On its left side, a slope mower's engine needs a bar against branches. Coordinates run left from the centreline, rearward from the middle track roller, and up from the floor. The bar starts from a foot at (180, −640, 418) and ends in another at (205, 445, 644), both 4 mm thick below those points. It must pass over the hot silencer shield, 163 mm across, which moves lengthwise at x = 410 between y = −155 and 280 and rises until its top is at z = 758. A cross hoop joins it at (271, 200, 847), and a sheet bridge near (388, −38, 830). A branch may push with 500 N, downward or level, anywhere along it. It stays outdoors all year. 150 a year are wanted.

The feet are 1.11 m apart, so 500 N at mid-span makes 139 N·m. Tube of 35 × 2.5 mm has a section modulus of 1,937 mm³, which gives 72 MPa against the 235 MPa yield of S235. The bar stands up to about 290 mm above the line between its feet, and a level push there adds twist, for about 80 MPa in all. One bent tube has no joints in its length and no edges to catch twigs. It takes three bends, of about 23, 65 and 52 degrees. The first two carry it out and up to about x = 425, z = 818, above the silencer's front end. The third turns it down to the rear foot. All have the same 70 mm radius, twice the diameter, so the bender needs a single die. The ends run 22 and 19 mm past the foot points, to go through the plates and be welded on both sides.

CAD program (build123d, mm):

```python
"""Left hoop."""

import math
from build123d import *

BEAM_T, BEAM_Z = 4, 410
TUBE_D, TUBE_WALL, TUBE_R, FOOT_T = 35, 2.5, 70, 4
HOOD_T, HOOD_Z = 3, 637
HOOP = [Vector(180, -640, BEAM_Z + BEAM_T + FOOT_T), Vector(235, -408, 632), Vector(437, -139, 823), Vector(244, 256, 851), Vector(205, 445, HOOD_Z + HOOD_T + FOOT_T)]


def cosd(a):
    return math.cos(math.radians(a))


def tand(a):
    return math.tan(math.radians(a))


def bent_line(points, radius):
    edges, last = [], points[0]
    for a, b, c in zip(points, points[1:], points[2:]):
        u, v = (b - a).normalized(), (c - b).normalized()
        half = u.get_angle(v) / 2
        start, end = b - u * radius * tand(half), b + v * radius * tand(half)
        edges += [Edge.make_line(last, start), Edge.make_three_point_arc(start, b + (v - u).normalized() * radius * (1 / cosd(half) - 1), end)]
        last = end
    return Wire([*edges, Edge.make_line(last, points[-1])])


def tube(points, d, radius, wall=0, mode=Mode.ADD):
    """Sweeps a tube or rod through the corner points."""
    points = [Vector(p) for p in points]
    with BuildSketch(Plane(points[0], z_dir=points[1] - points[0])) as s:
        Circle(d / 2)
        if wall:
            Circle(d / 2 - wall, mode=Mode.SUBTRACT)
    sweep(s.sketch, bent_line(points, radius), mode=mode)


FRONT_LEG, REAR_LEG = (HOOP[1] - HOOP[0]).normalized(), (HOOP[3] - HOOP[4]).normalized()
HOOP_PATH = [HOOP[0] - FRONT_LEG * 22, *HOOP[1:4], HOOP[4] - REAR_LEG * 19]

with BuildPart() as p:
    tube(HOOP_PATH, TUBE_D, TUBE_R, TUBE_WALL)

result = p.part
```
